On a spraying drone this hollow stem holds a spray head under the motor pod. Its ends are glued into two plastic sockets, 20 mm deep above and 16 mm below, which narrow from 22.4 mm at the mouth to 22.06 mm at the inner shoulder; the shoulders are 104 mm apart. A 7 mm hose and a 3 mm cable run down inside, and at the lower end a valve 10.5 mm in diameter stands 24 mm deep in the stem, with its axis 3.8 mm off centre. The head weighs about 0.25 kg, doubled in a hard landing, and the stem is wetted by crop chemicals; 1,600 are needed a year.

The valve decides the bore. Its far side lies 3.8 + 5.25 = 9.05 mm from the centre, so the stem must be more than 18.1 mm inside. A 22 mm tube with a 1.5 mm wall gives 19 mm and leaves 0.45 mm beside the valve. A 2 mm wall would leave 18 mm, and the valve would not go in.

Strength is no issue, as the head pulls with only 5 N. I choose 6061-T6 because it is light, stiff and sold in this size, and anodising protects it from the spray.

The part is a plain tube sawn to 104 mm, with no holes or threads. The sockets locate both ends, and glue carries the load.

CAD program (FreeCAD, mm):

```python
"""Stalk. It stands upright along z; the origin is on its axis, 48 mm above its upper end."""

import FreeCAD as App
import Part
from FreeCAD import Vector

stalk_d = 22
stalk_top = -48
stalk_end = -152
thin_wall = 1.5

base = Vector(0, 0, stalk_end)
length = stalk_top - stalk_end

outside = Part.makeCylinder(stalk_d / 2, length, base)
bore = Part.makeCylinder(stalk_d / 2 - thin_wall, length, base)
stalk = outside.cut(bore)

result = stalk
Part.show(result)
```
